A grease valve sits behind a window in the side wall of a track frame. Please close the window against mud and thrown gravel; it is opened whenever the track is re-tensioned.

Measured from the window's centre, the opening is 108 long and 80 high with corners of 25. The wall is 10 mm steel, flat for at least 85 mm each way. It has an M10 thread at 64 to the left and another at 64 to the right, on the centre line. The valve's tip stays 18 mm inside the wall's outer face.

Nothing may stand more than 15 mm off the wall, screw heads included, or it passes the edge of the track. There is no load beyond stones and no pressure. One per unit, 300 a year. Bare hands will hold it.

Nothing inside reaches the wall's outer face, so a flat plate is enough and no pressing is needed. It is 4 mm mild steel S235, cut on the laser, deburred for the hands and painted.

At 155 x 112 it laps the window by 23.5 mm at the ends and 16 mm above and below. Corners of 38 follow the window's rounding and leave nothing for a stone to catch.

Two 11 mm holes, 128 apart, give the M10 screws 1 mm of play. The cover's ends leave 13.5 mm from hole centre to edge, enough for a 20 mm washer.

With a 2 mm washer and a 6.4 mm head the whole stands 12.4 mm off the wall, inside the 15 allowed.

The part in CadQuery (millimetres):

```python
"""Access cover."""

import cadquery as cq

COVER_L = 155
COVER_H = 112
COVER_R = 38
COVER_T = 4
COVER_BOLTS = 128
M10_HOLE = 11

result = (
    cq.Workplane("XY")
    .box(COVER_L, COVER_H, COVER_T, centered=(True, True, False))
    .edges("|Z")
    .fillet(COVER_R)
    .faces(">Z")
    .workplane(origin=(0, 0, COVER_T))
    .pushPoints([(-COVER_BOLTS / 2, 0), (COVER_BOLTS / 2, 0)])
    .hole(M10_HOLE)
)
```
